The seal of an expanding flood barrier has to cover the steel frame's front, sides, top and underside in one piece, and come off by hand for washing. Design it as it sits on the frame at a middle setting: 717 mm wide, 659 mm high and 30.5 mm deep, with edges of 1.5 mm radius. The frame itself slides from 621 to 748 mm wide. From the rear, the user must reach the jack's head, up to 221 mm above the frame's centre, and two bolt heads 243 mm below it and 94 mm to each side. Two more bolts, 268 mm to each side, may be reached by pulling the edge away. The frame squeezes the seal on the jambs with 2.6 kN, over 25.4 mm of its depth, against dirty water at 5.7 kPa. The maker has no rubber-moulding plant; 2,000 a year are needed.

A frame that changes width by 127 mm needs a skin that stretches, so I use closed-cell neoprene foam faced with jersey, 7 mm thick. It takes 100 kPa for a quarter's squeeze. The jambs get about 155 kPa on average, well above the water's pressure.

With no mould available, it is one die-cut blank, folded like an envelope. The two edges at each corner are butted, glued and blind stitched. On the frame it measures 731 × 673 × 44.5 mm, with 8.5 mm outside radii. The blank is cut smaller than the model, to 600 × 640 mm inside, so that the sleeve is stretched by 3% both ways on the narrowest frame and by 25% across on the widest. Cut to the model's size, it would hang 96 mm slack at 621 mm.

The only opening is a window in the rear, 550 × 514 mm at its widest, with sides bowed by the stretch and 35 mm corners. It clears the jack's head and the two inner bolts. The rim left round it overlaps the frame by at least 72 mm at top and bottom and 83 mm at the sides, and holds the sleeve on without fasteners. The window's hidden edge is rounded, as the binding draws it in.

The model, in CadQuery:

```python
"""Sleeve. One blank folded like an envelope, the window toward +z. Its four corner seams are butted, glued and blind stitched."""

import cadquery as cq

HEIGHT, WIDTH = 673, 731
SKIN = 7
TUBE = 25.4
SHEET_T = 1.52
SHEET_PLAY = 0.8
INNER_JOGGLE = 1.3  # how far the frame's inner front sheet steps forward of its tubes
OUTER_JOGGLE = INNER_JOGGLE + SHEET_T + SHEET_PLAY
WINDOW_W, WINDOW_H, WINDOW_CORNER, WINDOW_R = 550, 514, (252, 225), 35
RIM_R = 7.5
FRAME_W, FRAME_H, SLEEVE_DEEP = WIDTH - 2 * SKIN, HEIGHT - 2 * SKIN, TUBE + OUTER_JOGGLE + SHEET_T
FRAME_R = 1.5


def window():
    """The opening in the sleeve's rear, bowed by the stretch."""
    x, y = WINDOW_CORNER
    return (
        cq.Sketch()
        .arc((x, -y), (WINDOW_W / 2, 0), (x, y))
        .arc((x, y), (0, WINDOW_H / 2), (-x, y))
        .arc((-x, y), (-WINDOW_W / 2, 0), (-x, -y))
        .arc((-x, -y), (0, -WINDOW_H / 2), (x, -y))
        .assemble()
        .vertices()
        .fillet(WINDOW_R)
        .reset()
    )


def envelope(grow):
    """The frame under a skin of this thickness."""
    return (
        cq.Workplane("XY")
        .box(FRAME_W + 2 * grow, FRAME_H + 2 * grow, SLEEVE_DEEP + 2 * grow)
        .edges()
        .fillet(FRAME_R + grow)
    )


def sleeve_room():
    """The frame and the window. The binding draws the window's edge round on its hidden side."""
    opening = cq.Workplane("XY").placeSketch(window()).extrude(2 * SLEEVE_DEEP)
    rim = cq.selectors.BoxSelector(
        (-WINDOW_W / 2, -WINDOW_H / 2, SLEEVE_DEEP / 2 - 1),
        (WINDOW_W / 2, WINDOW_H / 2, SLEEVE_DEEP / 2 + 1),
    )
    return envelope(0).union(opening).edges(rim).fillet(RIM_R)


outside, inside = envelope(SKIN), sleeve_room()
result = outside.cut(inside)
```
